Below the knee, an exoskeleton leg needs a straight member whose length can be set to the wearer. Heights are down from the knee axis at the longest setting.

- Knee end: three 8 mm spigots at 48, 78 and 108 mm, crossing the member from the inner side.
- Ankle end: two 7.938 mm dowels at 303 and 333 mm, without noticeable play.
- The leg must shorten by 75 mm in 15 mm steps, with the ankle end left alone. The member may then rise past the knee on the outside.
- A cable clip needs an M6 bolt at about 213 mm, in a crush sleeve 8 mm across and 15.85 mm long.
- The spigots are 15.85 mm long and bear the pull of the M6 bolts that run through them.
- Loads: 55 N m sideways just below the spigots at every step, for 500,000 steps; 144 N m fore and aft in a deep squat.
- Rain and dust. Yearly need: 40.

A row of holes gives the steps, but it lies in the faces that sideways bending stresses most. For a box tube 31.75 × 15.875 mm with a 1.5 mm wall, the net section there is 486 mm³. So 55 N m gives 113 MPa, and up to three times that, about 340 MPa, at a hole's edge. Aluminium would not last at that level; 42CrMo4 should, though the life has to be tested.

The wide side runs fore and aft, where the squat's 144 N m meets 964 mm³: 149 MPa.

The tube is sawn from drawn stock to 316 mm, drilled in a jig and powder coated. Twenty holes at 15 mm pitch run from 48 to 333 mm. Eighteen are 8.2 mm; the upper ten serve the spigots over all settings, and one takes the clip. The two at the ankle are reamed to 7.96 mm after coating, since the powder would close them, so the dowels fit with 0.02 mm.

Powder hardly reaches the bore, and rain gets in by the open holes, where rust would start cracks at their edges. So after reaming, the bore and all the holes are coated with cavity wax, sprayed in from the tube's ends before the leg is put together. The dowels push the surplus out of their holes. The spigots scrape some off whenever the length is changed, so fresh wax is then sprayed in through the open holes.

The model, in OpenSCAD:

```openscad
// Shank tube. The origin is level with the knee. In a loaded step the edges of
// its holes have up to 340 MPa, and the life at that has to be tested.

$fn = 96;

TUBE_THIN = 15.875;  // the short side, across the leg
TUBE_WIDE = 31.75;  // the wide side, fore and aft
TUBE_CORNER = 3;
LENGTH_HOLE = 8.2;  // holes that set a leg's length or take a crush sleeve
LENGTH_PITCH = 15;
SHANK_WALL = 1.5;
SHANK_TOP = 30;
SHANK_END = 346;
SHANK_HOLES = [for (k = [0:19]) 48 + k * LENGTH_PITCH];  // below the knee
POST_BOLTS = [SHANK_HOLES[17], SHANK_HOLES[19]];
POST_SEAT = 7.96;  // reamed after powder coating; then the bore and all the holes get cavity wax

eps = 0.01;

module rounded_rectangle(wide, high, corner) {
    offset(r = corner)
        square([wide - 2 * corner, high - 2 * corner], center = true);
}

module tube_section(wide, high, wall) {
    difference() {
        rounded_rectangle(wide, high, TUBE_CORNER);
        if (wall < TUBE_CORNER)
            rounded_rectangle(wide - 2 * wall, high - 2 * wall, TUBE_CORNER - wall);
        else
            square([wide - 2 * wall, high - 2 * wall], center = true);
    }
}

module cross_hole(down, diameter) {
    translate([0, -down, 0])
        cylinder(d = diameter, h = TUBE_THIN + 2 * eps, center = true);
}

difference() {
    translate([0, -SHANK_TOP, 0])
        rotate([90, 0, 0])
            linear_extrude(height = SHANK_END - SHANK_TOP)
                tube_section(TUBE_WIDE, TUBE_THIN, SHANK_WALL);

    for (down = SHANK_HOLES)
        if (down != POST_BOLTS[0] && down != POST_BOLTS[1])
            cross_hole(down, LENGTH_HOLE);

    for (down = POST_BOLTS)
        cross_hole(down, POST_SEAT);
}
```
